This pin joins a float arm to its collar on a pool cleaner. Positions count from the middle of the hinge. The collar's barrel reaches 22.6 mm to each side, with a 5.9 mm bore. The arm's right eye has a 5.9 mm hole from 23 to 27 mm, then a recess 10.4 mm wide at its floor that opens out to 35 mm. The left eye has a 4.3 mm hole from 23 to 31.5 mm, ending on a small boss inside a like recess. The pin is pushed in once from the right, by hand and with no other piece to secure it, and must not stand out of either recess. The float pulls with under 1 N while the arm swings in sandy, chlorinated water. We need 30,000 a year.

With so little load, staying in place matters more than strength. Acetal is springy and slides well on the arm, so head, shank and catch can be one moulding.

The shank is 5.6 mm and the head 9.2 mm across, 3.5 thick, inside the right recess. On the left the pin steps down to a 4 mm neck and ends in two barbs 5.4 mm across. Each must give 0.63 mm for its corners to pass the 4.3 mm hole; the slot between them is 2.4 mm wide and 8.5 deep, which allows 1.2 at the tips. The barbs' catch lies 5.7 mm from the slot's end and the tips 2.8 further, so they swing in 1 + 1.5 × 2.8 / 5.7 = 1.74 times as far, or 1.1 mm. In a slot of 1.6 mm they would meet when the barbs have given only 0.46, and the pin would jam or go in hard. The slot ends at 26 mm, so the inner 3 mm of the left eye bears on solid neck. Head and barbs leave 0.3 mm of end play. Of this, 0.1 is towards the left, so the tips end at 34.5 mm: flush with the eye at 35, they would stand out by 0.1 mm with the head right home.

Two flutes thin the shank to a 2 mm web along its middle, to avoid sink marks. The mould parts along the axis, square to the slot.

The part in OpenSCAD (millimetres):

```openscad
// Hinge pin.

$fn = 96;

BARREL_HALF = 22.6;
PIN_R = 2.8;
PIN_HEAD_R = 4.6;
PIN_HEAD_T = 3.5;
PIN_NECK_R = 2;
PIN_SLOT_W = 2.4;
PIN_SLOT_L = 8.5;
PIN_FLUTE_W = 2;
PIN_WEB = 2;
CATCH_AT = 31.5;
EYE_TO = 35;
EYE_FLOOR = 27;
SIDES = [1, -1];
eps = 0.001;

head = EYE_FLOOR + 0.1;
catch = -CATCH_AT - 0.2;
tip = 0.5 - EYE_TO;  // the tips stay inside the eye, whatever the end play
barb_r = PIN_R - 0.1;
flute_from = 2 - BARREL_HALF;
flute_to = head + 0.6;
barb_flat = 1.2;  // half the thickness across the barbs
head_slope = atan2(1, PIN_HEAD_R - 1.5);  // direction the head's cone faces

// Arc that rounds an outer corner between edges facing the angles from and to
function rounded(corner, r, from, to, steps = 24) =
    let (mid = (from + to) / 2,
         centre = corner - r / cos((from - to) / 2) * [cos(mid), sin(mid)])
    [for (i = [0:steps])
        let (a = from + (to - from) * i / steps)
        centre + r * [cos(a), sin(a)]];

// Half section: position along the pin, radius
profile = concat(
    [[tip, 0], [tip, PIN_NECK_R - 0.3],
     [catch - 0.6, barb_r], [catch, barb_r], [catch, PIN_NECK_R],
     [-BARREL_HALF, PIN_NECK_R], [1 - BARREL_HALF, PIN_R],
     [head, PIN_R], [head, PIN_HEAD_R]],
    rounded([head + PIN_HEAD_T - 1, PIN_HEAD_R], 1.5, 90, head_slope),
    rounded([head + PIN_HEAD_T, 1.5], 4, head_slope, 0),
    [[head + PIN_HEAD_T, 0]]
);

module blank() {
    rotate([0, 90, 0])
        rotate_extrude()
            polygon([for (p = profile) [p[1], p[0]]]);
}

module split() {
    translate([tip, 0, 0])
        linear_extrude(height = 2 * PIN_HEAD_R, center = true)
            hull()
                for (side = SIDES)
                    translate([side * (PIN_SLOT_L - PIN_SLOT_W / 2), 0])
                        circle(d = PIN_SLOT_W);
}

module barb_cut() {
    length = 2 * (catch - tip);
    translate([catch + eps - length, -PIN_HEAD_R, barb_flat])
        cube([length, 2 * PIN_HEAD_R, 2 * PIN_R]);
}

module flute() {
    r = PIN_FLUTE_W / 2;
    hull()
        for (x = [flute_from + r, flute_to - r])
            translate([x, 0, PIN_WEB / 2])
                cylinder(h = PIN_HEAD_R, r1 = r, r2 = r + PIN_HEAD_R * tan(2));
}

difference() {
    blank();
    // The split end, whose barbs snap out behind the left eye; the eye bears on the solid neck
    split();
    for (turn = [0, 180])
        rotate([turn, 0, 0]) {
            barb_cut();
            // A flute on each side keeps the shank's walls thin
            flute();
        }
}
```
